- Purpose: the fixed upper end of a drone's sling, on which a link swings sideways.
- Datum: centre of the mount, on the top faces of two parallel bars; z up.
- Bars: 20 wide, centred at y = ±37. M5 x 12 screws come up through their 1.5 mm top walls at (±32, ±37).
- Link: 31 wide along y and 12 thick, on an 8 mm pin that lies along y at z = -7. It reaches 9 above the pin, its flat sides end 8 below it, and it swings ±52°. The sling hangs from the link on a second pin, which lies along x, 41 below the first, and there it swings ±69° along y. Pin head and clip need room inside the bars.
- Pull: 2 kN (800 N at 2.5 g), in any direction of the two swings.
- Room: 41 above the bars; leads pass 65 from the centre.
- Wet and dusty. One an aircraft, 150 a year.

The pull hangs between the bars and has to spread out on to them. A shallow dome, 116 mm across and 20 mm high, does this with a wall of about 3 mm. Ribs 5 mm wide run inside it from the ears to the screw bosses. Domed, ribbed and hollow is a casting's shape. At 150 a year I choose investment casting in A356, with a low tool cost.

Two ears, 7 mm thick and 32 mm apart, leave the link 0.5 mm a side. At 2 kN square to it, the pin presses on them with 2,000 / (2 x 7 x 8) = 18 MPa. The worst pull is 69° along y: 1,867 N sideways and 717 N down, 41 below the pin. One ear then takes 1,867 x 41 / 39 + 717 / 2 = 2,321 N from the pin, or 41 MPa. The link's side pushes the other ear outward, at worst 15 below the ribs that brace it: 1,867 x 15 / (28 x 7² / 6) = 122 MPa. A356 yields at about 165 MPa when heat treated to T6, so the ears hold, but the casting must have that treatment. Their outer faces stand 4 mm inside the bars, which is room for the pin's head and clip. The hollow under the dome clears the link's upper end as it swings.

Both ears are reamed in line in one set-up. The screw bosses are tapped M5 from below.

CAD program (build123d, mm):

```python
"""Swing mount."""

import math
from collections import namedtuple
from build123d import *

HOLE_LEAD = 0.3
LIFT_Z = 413
LIFT_BAR = (20, 40, 1.5)
LIFT_CROSS_Y = (-135, -37, 37, 135)
SWING_Z = 426
MOUNT_D = 116
MOUNT_SCREW_X = 32
Y = Vector(0, 1, 0)
Z = Vector(0, 0, 1)
STAND = (Align.CENTER, Align.CENTER, Align.MIN)
PITCH = {3: 0.5, 4: 0.7, 5: 0.8, 6: 1, 8: 1.25, 10: 1.5, 12: 1.75}


def along(at, direction):
    """A frame at a point, with its z along a direction."""
    return Plane(Vector(at), z_dir=Vector(direction)).location


Drilled = namedtuple("Drilled", "at along d depth kind fine", defaults=["drill", None])


def pilot(hole):
    """Diameter and depth of the drill that goes before a tap."""
    return round(hole.d - (hole.fine or PITCH[hole.d]) + 0.01, 1), hole.depth + 3 * PITCH[hole.d]


def boss(at, direction, d, length, mode=Mode.ADD):
    with Locations(along(at, direction)):
        Cylinder(d / 2, length, align=STAND, mode=mode)


def drill(holes):
    tools = []
    for hole in holes:
        start = Vector(hole.at) - Vector(hole.along) * 0.5
        tools.append(Solid.make_cylinder(hole.d / 2, hole.depth + 0.5, Plane(start, z_dir=hole.along)))
        if hole.kind == "tap":
            d, depth = pilot(hole)
            tools.append(Solid.make_cylinder(d / 2, depth + 0.5, Plane(start, z_dir=hole.along)))
        if hole.kind == "ream":
            tools.append(Solid.make_cone(hole.d / 2 + HOLE_LEAD + 0.5, hole.d / 2 - 0.2, HOLE_LEAD + 0.7, Plane(start, z_dir=hole.along)))
    add(tools, mode=Mode.SUBTRACT)


def outline(points, plane=Plane.XY):
    """A sketch through points (u, v) or (u, v, corner radius)."""
    flat = [p[:2] for p in points]
    if sum(a[0] * b[1] - b[0] * a[1] for a, b in zip(flat, flat[1:] + flat[:1])) < 0:
        flat.reverse()
    with BuildSketch(plane) as sketch:
        Polygon(*flat, align=None)
        for u, v, r in (p for p in points if len(p) == 3):
            fillet(sketch.vertices().sort_by_distance((u, v, 0))[0], r)
    return sketch.sketch


def turned(profile, mode=Mode.ADD):
    """Revolves a profile of (radius, z) about z."""
    revolve(outline(profile, Plane.XZ), Axis.Z, mode=mode)


def corners(u, v):
    return [(u, v), (-u, v), (-u, -v), (u, -v)]


MOUNT_Z, MOUNT_EARS = LIFT_Z + LIFT_BAR[1] / 2, (16, 23)
MOUNT_SCREWS = corners(MOUNT_SCREW_X, LIFT_CROSS_Y[2])
MOUNT_HOLES = [*(Drilled((x, y, 0), Z, 5, 14, "tap through") for x, y in MOUNT_SCREWS), Drilled((0, MOUNT_EARS[1], SWING_Z - MOUNT_Z), -Y, 8, 2 * MOUNT_EARS[1] + 1, "ream")]
stock = 0

r = MOUNT_D / 2
with BuildPart() as part:
    turned([(r, 0), (r, 6, 4), (r - 20, 17, 40), (0, 20), (0, 0)])
    with BuildPart(mode=Mode.SUBTRACT):
        turned([(0, 17), (r - 20, 14, 37), (r - 3, 4.5), (r - 3, 0), (0, 0)])
        for x, y in MOUNT_SCREWS:  # ribs from the ears to the screws
            ear_end = (math.copysign(10, x), math.copysign(sum(MOUNT_EARS) / 2, y))
            with BuildSketch():
                SlotArc(Edge.make_line(ear_end, (x, y)), 5)
            extrude(amount=20, mode=Mode.SUBTRACT)
    for x, y in MOUNT_SCREWS:
        boss((x, y, 0), Z, 14, 12)
    for sign in (1, -1):
        extrude(outline([(-16, 16.5), (-12, -18, 5), (12, -18, 5), (16, 16.5)], Plane.XZ.offset(sign * MOUNT_EARS[0])), sign * (MOUNT_EARS[1] - MOUNT_EARS[0]))
    if not stock:
        drill(MOUNT_HOLES)

result = part.part
```
